Along a robot's left flank and round onto its nose runs a lit line that tells people where it is. Design the lens that closes the slot and spreads the light of an LED tape, 10 mm high and 2 mm thick, fixed behind it. From midway between the bumpers, the centreline and the floor, the 2.8 mm shell's corners in plan at 119 mm height are (120, −215), (−100, −215), (−251, −197) and (−297, −116), rounded by 700, 700, 25 and 60 mm, and its walls lean in by 2.5°. The slot is 20 mm high. It is routed from the left, the cutter rising 2.5° inward. Its middle climbs from 184 mm up at x −245 through 205 at −100 to 218 at its rear end, at x 59, which leans back by 0.8 mm per mm of height; on the nose it ends at y −121, 176 mm up. Rain, washing, −20 to +60 °C. 150 a year.

The lens bends in plan and climbs at once, so a mould would be dear for 150 a year. Natural PA12, printed from powder, is translucent and scatters the light, so single LEDs don't show as dots. It stands on end in the build.

- The outer band follows the shell's skin, 27 mm high and 1.2 mm proud. It laps the slot by 3.5 mm above and below, which hides the routed edge and gives the adhesive its land.
- Behind it a rib 18.4 mm high fills the slot with 0.8 mm to spare on each side, and so locates the lens while it is bonded.
- The rib reaches 4 mm in from the shell's skin, 1.2 mm past its inner face. The tape can thus be bonded flat to it, clear of the slot's edges.
- The rear end is slanted, and the nose end is round.

The model, in CadQuery:

```python
"""Left light strip."""

import math
import cadquery as cq

SHELL_DRAFT = 2.5
SKIRT_Z = 119
NOSE_X, TAIL_X, HALF_WIDTH = -297, 303, 215
PLAN = [(NOSE_X, 116, 60), (-251, 197, 25), (-100, HALF_WIDTH, 700), (120, HALF_WIDTH, 700), (279, 208, 12), (TAIL_X, 178, 12)]
STRIP_LINE = [(-310, 167), (-245, 184, 300), (-100, 205, 1500), (64, 218)]  # middle of the light strip, on the flank
STRIP_H, STRIP_PROUD, STRIP_RIB, STRIP_SLANT, STRIP_END_Y = 27, 1.2, 4, 0.8, 116
SLOT_H = 20
SLOT_R = 6.5
BUMPER_X = 320


def tan(angle):
    return math.tan(math.radians(angle))


def both_sides(half):
    """The corners of an outline that is symmetric about x, from those of its +y half."""
    return [(x, -y, *r) for x, y, *r in half] + half[::-1]


def outline(corners):
    """A sketch from its corners, each sharp or rounded."""
    sketch = cq.Sketch().polygon([c[:2] for c in corners + corners[:1]])
    for x, y, *size in corners:
        if size and size[0]:
            sketch = sketch.reset().vertices(cq.NearestToPointSelector((x, y, 0))).fillet(size[0])
    return sketch.reset()


def inset(corners, by, keep_radii=False):
    """The corners of a counter-clockwise outline, moved inward."""
    moved = []
    for before, corner, after in zip(corners[-1:] + corners[:-1], corners, corners[1:] + corners[:1]):
        a, b, c = (cq.Vector(*p[:2]) for p in (before, corner, after))
        u, v = (b - a).normalized(), (c - b).normalized()
        point = b + cq.Vector(0, 0, 1).cross(u + v) * (by / (1 + u.dot(v)))
        radius = corner[2] if len(corner) > 2 else 0
        moved.append((point.x, point.y, radius and radius - (not keep_radii) * by * math.copysign(1, u.cross(v).z)))
    return moved


def plan_at(z, inward=0):
    return inset(inset(both_sides(PLAN), (z - SKIRT_Z) * tan(SHELL_DRAFT), keep_radii=True), inward)


FLANK = (
    cq.Location((0, -HALF_WIDTH, SKIRT_Z), (1, 0, 0), SHELL_DRAFT)
    * cq.Location((0, 0, -SKIRT_Z))
    * cq.Location(cq.Plane.named("XZ"))
)
SLOT_DEPTH = HALF_WIDTH - STRIP_END_Y - 3


def band(height, short=0, end_r=0):
    """Corners of a band along the light strip, with its slanted rear end."""
    *line, (x, z) = STRIP_LINE
    slope = (z - line[-1][1]) / (x - line[-1][0])
    edges = []
    for half in (-height / 2, height / 2):
        run = STRIP_SLANT * half - short
        edges.append([*[(p[0], p[1] + half, *p[2:]) for p in line], (x + run, z + half + slope * run, end_r)])
    return edges[0] + edges[1][::-1]


def walls(inward=0):
    return (
        cq.Workplane("XY", origin=(0, 0, SKIRT_Z))
        .placeSketch(
            outline(plan_at(SKIRT_Z, inward)),
            outline(plan_at(400, inward)).moved(cq.Location((0, 0, 400 - SKIRT_Z))),
        )
        .loft(ruled=True)
    )


def wall_band(corners, depth, outer, inner):
    """What a band on the left flank takes out of a layer of the wall."""
    return (
        cq.Workplane(cq.Plane(FLANK))
        .workplane(offset=5)
        .placeSketch(outline(corners))
        .extrude(-depth - 5)
        .intersect(walls(outer))
        .cut(walls(inner))
    )


def make_left_light_strip():
    """A translucent lens that laps over the slot, with a rib that fills it."""
    end_z = (FLANK * cq.Location((NOSE_X, STRIP_LINE[0][1] + 4, -SLOT_DEPTH))).toTuple()[0][2]
    round_end = (
        cq.Workplane("YZ", origin=(0, -STRIP_END_Y, end_z))
        .circle(STRIP_H / 2 + 1)
        .extrude(BUMPER_X, both=True)
        .center(-100, 0)
        .rect(200, 200)
        .extrude(BUMPER_X, both=True)
    )
    return (
        wall_band(band(STRIP_H), SLOT_DEPTH + 20, -STRIP_PROUD, 0)
        .intersect(round_end)
        .union(wall_band(band(SLOT_H - 1.6, 6.5, SLOT_R), SLOT_DEPTH - 1, -STRIP_PROUD / 2, STRIP_RIB))
    )


result = make_left_light_strip()
```
